Design the right end wall of a buffer tank, which also guides the sliding lid. It stands on the base between two long walls 70 mm high whose inner faces are 225 mm apart, and all three are cemented to it. The lid is 9.5 mm thick and opens towards the rear; its underside runs 74.5 mm above the base, its edge reaches 5.85 mm outwards past this wall's inner face, and its front edge starts 11.5 mm ahead of this wall. Its front corner must be held down for at least the first 20 mm of travel, while the circuit is still being broken, and must be free to lift after 50 mm. A hand leaning on the lid puts about 56 N on this wall, lid weight included. Buffer is at 4 to 50 °C; cleaning is with detergent and dilute bleach. Yearly need: 400.

One plate can be wall, shelf and hold-down if it is thick enough to be rebated. I take 12.7 mm cast acrylic and cut 6.35 mm from the inner face above 74.5 mm. The lid rests on the shelf this leaves, with 0.5 mm to spare at its edge, and 6.35 mm of wall still stands behind it.

At the front the rebate stops under a lip, 12 mm above the shelf, so a 9.5 mm lid slides with 2.5 mm of freedom. The lip is 27 mm long underneath and 34 mm at the top; the slanted end leads the lid's corner down and in. With the lid's front edge starting 11.5 mm beyond the wall, the corner is held for 38.5 mm and can be lifted straight up after 45.5 mm.

The plate is 225 x 95 mm. All the routing is from one face, and the top corners are rounded to 3 mm.

The part in CadQuery (millimetres):

```python
"""Right wall, lying on its outer face: y is the height above the base, z points into the tank and +x to the front."""

import cadquery as cq

SHEET = 9.5
THICK = 12.7
WIDTH = 244
INSIDE = WIDTH - 2 * SHEET
END_H, END_R = 95, 3
REBATE_Z, REBATE_DEPTH, LID_GROOVE = 74.5, 6.35, 12
LIP_L, LIP_LEAD = 27, 7
LOW = (True, False)


def lip_corners(front):
    """The lip over the lid's front corner; its slanted end leads the lid in."""
    x, under = front * INSIDE / 2, REBATE_Z + LID_GROOVE
    return [(x, under), (x - front * LIP_L, under), (x - front * (LIP_L + LIP_LEAD), END_H), (x, END_H)]


front = 1

wall = (
    cq.Workplane("XY")
    .rect(INSIDE, END_H, centered=LOW)
    .extrude(THICK)
    .edges("|Z and >Y")
    .fillet(END_R)
)

rebate_floor = cq.Workplane("XY").workplane(offset=THICK - REBATE_DEPTH)
lip = rebate_floor.polyline(lip_corners(front)).close().extrude(REBATE_DEPTH)
rebate = (
    rebate_floor.center(0, REBATE_Z)
    .rect(INSIDE, END_H - REBATE_Z, centered=LOW)
    .extrude(REBATE_DEPTH)
    .cut(lip)
)

result = wall.cut(rebate)
```
